This is the tension member along the underside of an aircraft wing's centre panel. Positions are in mm from the middle of the span.

- End ribs stand at ±1,217.8.
- Its upper face is one flat plane. Bonded to it are a wing block in the middle, with a seat 64.2 wide, thin web channels 32 apart, and a 40 wide socket over the last 150 at each end.
- The wing's skin leaves 4.0 of depth below that plane at the middle and 2.8 at the ends, over widths of 64 and 44.
- An M5 screw passes up through it at ±1,087 into the wing's joiner.
- Tension at 5 g: 82 kN in the middle, 41 kN at the M5 screws, 37 kN at the ends.
- The bending load passes through glue. Two a year.

The room is shallow, so the section must be wide and the alloy strong. I use 7075-T6, which yields near 500 MPa, and fill most of the depth: 3.9 mm at the middle and 2.7 mm at the ends. The width tapers from 64 to 44 mm.

The stress then stays fairly even along the span:
- Middle: 82 kN/250 mm² = 328 MPa.
- At the M5 hole: 41 kN/115 mm² = 357 MPa, with the 5.5 mm hole deducted.
- Ends: 37 kN/119 mm² = 311 MPa.

A bar of constant section would carry useless mass outboard, and at full depth it would also push through the skin there.

The cap is routed from plate, 2,435.6 mm long in one piece, so there is no joint where the wing bends most. The bonding face stays flat and all the thickness taper is cut on the other side. It is anodised and left unsealed so that the glue holds; a sealed coating bonds poorly.

The model, in FreeCAD:

```python
"""Centre lower cap, drawn upside down: its flat upper face lies at z = 0, and its thickness rises from there. x runs along the span from the middle."""

import FreeCAD as App
import Part
from FreeCAD import Vector

SIDES = (1, -1)
BREAK_X = 1220
PANEL_GAP = 0.4
RIB_T = 2
SPAR_FOOT = -4.2  # inner face of the centre cap
CAP_WIDTH = 44
CENTRE_CAP = (64, -8.1, -6.9)  # width and outer face at the root, outer face at the break
JOINER_SCREW = 133
CENTRE_END = BREAK_X - PANEL_GAP / 2 - RIB_T


def prism(points, along):
    """A solid from a closed outline, extruded by a vector."""
    return Part.Face(Part.makePolygon(points + points[:1])).extrude(along)


def centre_cap_thickness():
    """At the root and at the break."""
    return [abs(z - SPAR_FOOT) for z in CENTRE_CAP[1:]]


root, end = centre_cap_thickness()
root_half, end_half = CENTRE_CAP[0] / 2, CAP_WIDTH / 2

plan = prism([
    Vector(-CENTRE_END, -end_half, 0),
    Vector(0, -root_half, 0),
    Vector(CENTRE_END, -end_half, 0),
    Vector(CENTRE_END, end_half, 0),
    Vector(0, root_half, 0),
    Vector(-CENTRE_END, end_half, 0),
], Vector(0, 0, root + 1))

profile = prism([
    Vector(-CENTRE_END, -50, 0),
    Vector(CENTRE_END, -50, 0),
    Vector(CENTRE_END, -50, end),
    Vector(0, -50, root),
    Vector(-CENTRE_END, -50, end),
], Vector(0, 100, 0))

part = plan.common(profile).removeSplitter()
for s in SIDES:
    part = part.cut(Part.makeCylinder(5.5 / 2, root + 2, Vector(s * (BREAK_X - JOINER_SCREW), 0, -1)))

result = part
Part.show(result)
```
